Two of these form the ends of a short link, 300 mm between centres, that joins the booms of a palletizing arm. Each turns on a 40 mm shaft between a boom's two cheeks.

- From the hub's middle, the cheeks' inner faces are at ±80 mm.
- Bearings: two taper rollers, 40 x 68 x 19, with the backs of their outer rings at ±45 mm. Outside each goes a 50 x 68 x 8 seal.
- Two aluminium bars, 12 mm thick and centred at ±40 mm, are welded to the outside.
- At one end of the link, fixed dust rings of 122 mm bore reach in to ±66 mm.
- Up to 20 kN along the link, reversing.
- Grease must reach the room between the bearings from outside.
- Cement dust; 80 a year.

The bars are aluminium, so the hub is 6061 too and can be welded to them. It is turned from thick-walled tube. The bearing seats are bored after welding, because the heat would pull them out of line.

The hub is 150 mm long, which leaves 5 mm to each cheek. Each end has a 68 mm seat, 30 mm deep, for bearing and seal together. The 60 mm bore between them leaves a 4 mm shoulder behind each outer ring. With 10 kN a bearing, the seat sees 10,000 / (68 x 14.5) = 10 MPa.

The middle is 125 mm in diameter and runs to ±50 mm, so both bars land on it. Beyond that the ends step down to 119 mm. They turn inside the dust rings with 1.5 mm all round, which makes a narrow path for dust. Both hubs are alike, so there is one piece to stock.

A tapped M6 hole, 20 mm off the middle, takes a grease nipple and leads into the bore.

CAD program (CadQuery, mm):

```python
"""Link hub."""

import cadquery as cq

CORE = {3: 2.5, 4: 3.3, 5: 4.2, 6: 5, 8: 6.8, 10: 8.5, 12: 10.2, 16: 14}
PRESS = 0.04
BEARING_D = 68
CUP_SEAT = BEARING_D - PRESS
BOSS_HALF = 75
BOSS_SHOULDER = 45
BOSS_BORE = 60
LINK_HUB_D = 125
HUB_COLLAR = (119, 50)
GREASE_HOLE_AT = 20


def bearing_boss(*outside):
    """Boss with a bearing seat in each end, its outside given by corners (diameter, z)."""
    half = [(BOSS_BORE, BOSS_SHOULDER), (CUP_SEAT, BOSS_SHOULDER), (CUP_SEAT, BOSS_HALF), *outside]
    corners = [(d, -z) for d, z in half] + half[::-1]
    return (
        cq.Workplane("XZ")
        .polyline([(d / 2, z) for d, z in corners])
        .close()
        .revolve(360, (0, 0, 0), (0, 1, 0))
        .faces("<Z or >Z")
        .edges()
        .chamfer(1)
    )


boss = bearing_boss((HUB_COLLAR[0], BOSS_HALF), HUB_COLLAR, (LINK_HUB_D, HUB_COLLAR[1]))
hub = boss.edges(cq.selectors.RadiusNthSelector(-1)).chamfer(1)

result = (
    hub.copyWorkplane(cq.Workplane("ZX", origin=(0, LINK_HUB_D / 2, GREASE_HOLE_AT)))
    .cboreHole(CORE[6], 6, 8, depth=LINK_HUB_D / 2)  # for a grease nipple
)
```
